This part bolts a servo motor to its machine and holds the front bearing. Sizes are in mm from the shaft axis and the mounting face, rearward positive.

- Machine: 80 square, pilot 70 h7 reaching -3, four 6.6 holes on a 90 circle at 45°, with M6 cap heads behind a plate 8 thick.
- Boss 34 across to -7, open to a lip seal 30 x 5. The shaft there is 19.8.
- Bearing 47 x 14, from 0 to 14, held by a bevelled circlip 1.6 thick (15°).
- Frame: joint face at 17, bore 75, sealed by a 1 mm O-ring. Potted windings begin at 21 near the rim (radius over 34.9), 18 near the bearing (radius under 27.2) and 17.3 between.
- Four M4 screws at (±22, ±35.3), tips at 5.8; a 2 mm dowel at (37, 17), pressed in 4.5 deep.
- Bearing load 484 N radial, 266 N axial; housing up to 100 °C.
- 20,000 a year.

The outline is intricate but only the seats need accuracy, so I die-cast it in A380 and turn both sides.

The bearing sits within the flange's own depth, which keeps the shaft's overhang short. Its shoulder starts at 41 mm diameter and touches the outer ring only. The circlip's groove is 50.2 mm across with a 15° flank, so the clip wedges the ring home and takes up tolerance. About 1.8 mm of the hub's wall remains outside it.

Behind the plate, a pocket saves metal between hub and rim; eight ribs, 2 mm thick at their edges, carry the bearing load across it. The corners are recessed for the screw heads.

The M4 threads start 4.5 mm below the joint and run 8 mm deep, which gives the screws over 6 mm of grip. The drill points stop about 1.9 mm short of the mounting face, so that face stays closed.

The spigot is 3.5 mm long, with an O-ring groove that squeezes the cord by 0.2 mm.

CAD program (CadQuery, mm):

```python
"""Front flange."""

import math
import cadquery as cq

FLANGE, PLATE_T, PLATE_BLEND, CORNER_CLIP = 80, 8, 0.6, 4.5  # the blend clears the head of an M6 cap screw
FRAME_Z = 17
FLAT, RECESS, RECESS_R, LOBE_R, SIDE_R = 39.7, 26, 6, 4, 2  # section of the body
STOCK, LEAD_IN = 0.5, 0.5  # machining stock on castings; chamfer on seats and spigots
IN_DRAFT = 3
FLANGE_DRAFT = 1
PILOT_D, PILOT_H, BOLT_CIRCLE, BOLT_HOLE = 69.99, 3, 90, 6.6
BOSS_D, BOSS_H, SEAL_D, SEAL_W, THROAT_D = 34, 7, 30, 5, 22
BEVEL_D, BEVEL_ANGLE = 99, 20  # the corners of the plate are turned back
TIE_X = 22
TIE_Y = 35.3
TIE_D = 4
TIE_HOLE = 4.5
TIE_THREAD_Z, TIE_TAP, TIE_DRILL = 12.5, 8, 10
TIES = [(i * TIE_X, j * TIE_Y) for i in (1, -1) for j in (1, -1)]
DOWEL_REAM = 1.98
DOWEL_XY = (37, 17)
FLANGE_DOWEL_DEPTH = 5.7
FRONT_BORE = 75
SPIGOT_L = 3.5
SPIGOT_PLAY = 0.04
SPIGOT_WALL = 2.2
GROOVE_W = 1.3
GROOVE_DEPTH = 0.8
GROOVE_AT = 0.9
FRONT_BEARING = (20, 47, 14)
SEAT_PLAY = 0.01
CLIP_T = 1.6
CLIP_BEVEL = 15
CLIP_GROOVE_D = 50.2
CLIP_RELIEF = 0.2
FRONT_HUB_D = 53.5
FRONT_HUB_L = 17.5
RELIEF_D = 41
RIB_T = 2
RIB_ROOT_R = 0.8
FRONT_RIBS = 8
PITCH = {2.5: 0.45, 3: 0.5, 4: 0.7, 5: 0.8}  # ISO 261 coarse


def tan(degrees):
    return math.tan(math.radians(degrees))


def outline(corners):
    """A sketch through corners (u, v) or (u, v, radius)."""
    points = [c[:2] for c in corners]
    sketch = cq.Sketch().polygon(points + points[:1])
    for u, v, radius in (c for c in corners if len(c) == 3):
        sketch = sketch.reset().vertices(cq.selectors.NearestToPointSelector((u, v, 0))).fillet(radius)
    return sketch.reset()


def profile(corners):
    """Half a section (r, z), revolved about Z."""
    return cq.Workplane("XZ").placeSketch(outline(corners)).revolve(360, (0, 0, 0), (0, 1, 0))


def placed(piece, points):
    """Copies of a piece at points (x, y)."""
    shape = piece.val() if isinstance(piece, cq.Workplane) else piece
    return cq.Workplane("XY").pushPoints(points).eachpoint(lambda loc: shape.moved(loc))


def both_sides(corners):
    """Corners and their mirror image in the u axis."""
    return corners + [(u, -v, *r) for u, v, *r in corners[::-1]]


def body_corners(grow=0, proud=0):
    """The square body with its four recessed corners."""
    flat, recess = FLAT + grow + proud, RECESS + grow
    quarter = [(flat, recess, SIDE_R + grow), (recess, recess, RECESS_R - grow), (recess, flat, LOBE_R + grow)]
    return both_sides(quarter + [(-u, v, r) for u, v, r in quarter[::-1]])


def spigot_corners(bore, face, way):
    """A spigot with its O-ring groove and lead-in, from the joint face to its tip."""
    r, root = (bore - SPIGOT_PLAY) / 2, bore / 2 - GROOVE_DEPTH
    steps = [(r, 0), (r, GROOVE_AT), (root, GROOVE_AT), (root, GROOVE_AT + GROOVE_W), (r, GROOVE_AT + GROOVE_W),
             (r, SPIGOT_L - LEAD_IN), (r - LEAD_IN, SPIGOT_L)]
    return [(u, face + way * v) for u, v in steps]


def tapped(d, tap, drill, mouth, way, sink):
    """A blind tapped hole with its countersink and drill point."""
    core = (d - PITCH[d]) / 2
    steps = [(0, 0), (d / 2 + sink, 0), (d / 2, sink), (d / 2, tap), (core, tap), (core, drill), (0, drill + core * tan(20))]
    return profile([(u, mouth + way * v) for u, v in steps])


def blind_hole(d, depth, mouth, way):
    """A drilled hole with its point."""
    steps = [(0, 0), (d / 2, 0), (d / 2, depth), (0, depth + d / 2 * tan(20))]
    return profile([(u, mouth + way * v) for u, v in steps])


def rib(r0, r1, top, depth, way):
    """A drafted radial rib from its top edge to the wall behind it."""
    foot = RIB_T / 2 + depth * tan(IN_DRAFT)
    section = [(-RIB_T / 2, top, 0.6), (RIB_T / 2, top, 0.6), (foot, top + way * depth), (-foot, top + way * depth)]
    return cq.Workplane("YZ", origin=(r0, 0, 0)).placeSketch(outline(section)).extrude(r1 - r0)


def at_rib_root(edge):
    """Whether an edge runs round the root of a rib in the pocket."""
    c = edge.Center()
    off_rib = math.degrees(math.atan2(c.y, c.x)) % (360 / FRONT_RIBS) - 180 / FRONT_RIBS
    in_pocket = FRONT_HUB_D / 2 - 0.5 < math.hypot(c.x, c.y) < FRONT_BORE / 2 - SPIGOT_WALL and 0 < c.z < FRAME_Z - 4.9
    return in_pocket and abs(off_rib) < 5 and edge.geomType() != "LINE"


def flange_casting():
    """The front flange as it leaves the die; it parts at the mounting face."""
    grow, slope = STOCK * tan(FLANGE_DRAFT), tan(IN_DRAFT)
    half, rim, hub, seat = FLANGE / 2 + grow, FRONT_BORE / 2, FRONT_HUB_D / 2, FRONT_BEARING[1] / 2 - 0.3
    tip, hub_end, seal_floor = FRAME_Z + SPIGOT_L + STOCK, FRONT_HUB_L + STOCK, SEAL_W - BOSS_H - STOCK
    height = FRAME_Z + 2 * STOCK
    base = cq.Workplane("XY", origin=(0, 0, -STOCK))

    # The body narrows towards the frame by its draft
    foot = outline(body_corners(half - FLAT, proud=0.2))
    top = outline(body_corners(half - FLAT - height * tan(FLANGE_DRAFT), proud=0.2))
    plate = both_sides([(half, half - CORNER_CLIP), (half - CORNER_CLIP, half), (CORNER_CLIP - half, half), (-half, half - CORNER_CLIP)])
    casting = (
        base.placeSketch(foot, top.moved(cq.Location(cq.Vector(0, 0, height))))
        .loft(ruled=True)
        .union(cq.Workplane("XY", origin=(0, 0, -STOCK)).box(FLANGE + 10, FLANGE + 10, PLATE_T + STOCK, centered=(True, True, False)))
        .edges(cq.selectors.BoxSelector((-half - 2, -half - 2, PLATE_T - 0.1), (half + 2, half + 2, PLATE_T + 0.1)))
        .fillet(PLATE_BLEND)
        .intersect(cq.Workplane("XY", origin=(0, 0, -STOCK)).polyline(plate).close().extrude(height, taper=FLANGE_DRAFT))
    )
    casting = casting.union(
        profile([(0, -STOCK), (PILOT_D / 2 + 0.6, -STOCK), (PILOT_D / 2 + 0.4, -PILOT_H - STOCK), (BOSS_D / 2 + 0.6, -PILOT_H - STOCK, 0.8),
                 (BOSS_D / 2 + 0.35, -BOSS_H - STOCK), (0, -BOSS_H - STOCK)])
    )
    casting = casting.union(profile([(0, FRAME_Z), (rim + 0.6, FRAME_Z), (rim + 0.35, tip), (0, tip)]))

    # Ribbed pocket round the bearing hub
    inner = rim - SPIGOT_WALL + 0.1
    casting = casting.cut(
        profile([(0, tip), (inner, tip), (inner - (tip - 2.5) * slope, 2.5, 1.5), (hub + (hub_end - 0.5) * slope, 0.5, 1.5), (hub, hub_end),
                 (seat, hub_end), (seat - 0.65, STOCK, 0.8), (THROAT_D / 2 - 0.4, STOCK), (THROAT_D / 2 - 0.6, -STOCK), (THROAT_D / 2 - 0.35, seal_floor),
                 (SEAL_D / 2 - 0.7, seal_floor, 0.8), (SEAL_D / 2 - 0.3, -BOSS_H - STOCK), (0, -BOSS_H - STOCK)])
    )
    piece = rib(hub - 1, inner - 0.2, FRAME_Z - 5, FRAME_Z - 5, -1).val()
    ribs = cq.Workplane("XY").polarArray(0, 180 / FRONT_RIBS, 360, FRONT_RIBS).eachpoint(lambda loc: piece.moved(loc))
    casting = casting.union(ribs)
    casting = casting.edges().filter(at_rib_root).fillet(RIB_ROOT_R)

    # Cores that lighten the side lobes and lead the tie screws in
    tap_end, lead = TIE_THREAD_Z - TIE_TAP, FRAME_Z + STOCK - TIE_THREAD_Z
    side_core = cq.Solid.makeCone(1.7, 2.3, lead + TIE_TAP, cq.Vector(0, 0, tap_end))
    lead_core = cq.Solid.makeCone(TIE_HOLE / 2 - 0.1, TIE_HOLE / 2 + 0.25, lead, cq.Vector(0, 0, TIE_THREAD_Z))
    tap_core = cq.Solid.makeCone(1.25, 1.6, TIE_TAP, cq.Vector(0, 0, tap_end))
    return (
        casting.cut(placed(side_core, [(y, x) for x, y in TIES]))
        .cut(placed(lead_core, TIES))
        .cut(placed(tap_core, TIES))
    )


def flange_front_corners():
    """The turned front, from the boss out over the mounting face to its corners."""
    return [(BOSS_D / 2 - 0.3, -BOSS_H), (BOSS_D / 2, 0.3 - BOSS_H), (BOSS_D / 2, -PILOT_H, 0.8),
            (PILOT_D / 2 - 0.3, -PILOT_H), (PILOT_D / 2, 0.3 - PILOT_H), (PILOT_D / 2, 0), (BEVEL_D / 2, 0), (BEVEL_D / 2 + 5, 5 * tan(BEVEL_ANGLE))]


def seal_seat_corners():
    return [(SEAL_D / 2 + 0.3, -BOSS_H), (SEAL_D / 2, 0.3 - BOSS_H), (SEAL_D / 2, SEAL_W - BOSS_H), (THROAT_D / 2, SEAL_W - BOSS_H), (THROAT_D / 2, 1)]


def front_seat_corners():
    """The bearing's seat; its shoulder touches the outer ring only."""
    r = (FRONT_BEARING[1] + SEAT_PLAY) / 2
    return [(r + LEAD_IN, FRONT_HUB_L), (r, FRONT_HUB_L - LEAD_IN), (r, 0), (RELIEF_D / 2, 0), (RELIEF_D / 2 - 0.3, -0.3), (THROAT_D / 2 - 1, -0.3)]


def clip_flank(d):
    """The station of the circlip's bevel at a diameter."""
    return FRONT_BEARING[2] + CLIP_T - (d - FRONT_BEARING[1]) / 2 * tan(CLIP_BEVEL)


hole = tapped(TIE_D, TIE_TAP, TIE_DRILL, TIE_THREAD_Z, -1, 0.05)
front = [(0, 1), *seal_seat_corners()[::-1], *flange_front_corners(), (FLANGE, -10), (0, -10)]
between = FRONT_HUB_D / 2 + 2
back = [(FLANGE, FRAME_Z), *spigot_corners(FRONT_BORE, FRAME_Z, 1), (between, FRAME_Z + SPIGOT_L), (between, FRONT_HUB_L),
        *front_seat_corners(), (0, -0.3), (0, 25), (FLANGE, 25)]
mouth, wall = FRONT_BEARING[1] - 1, FRONT_BEARING[2] - CLIP_RELIEF
groove = [(mouth / 2, wall), (CLIP_GROOVE_D / 2, wall), (CLIP_GROOVE_D / 2, clip_flank(CLIP_GROOVE_D)), (mouth / 2, clip_flank(mouth))]
bolt_holes = (
    cq.Workplane("XY", origin=(0, 0, -10))
    .polarArray(BOLT_CIRCLE / 2, 45, 360, 4)
    .circle(BOLT_HOLE / 2)
    .extrude(40)
)
flange = (
    flange_casting()
    .cut(profile(front))
    .cut(profile(back))
    .cut(profile(groove))
    .cut(bolt_holes)
    .cut(placed(hole, TIES))
    .cut(placed(blind_hole(DOWEL_REAM, FLANGE_DOWEL_DEPTH, FRAME_Z, -1), [DOWEL_XY]))
)

result = flange
```
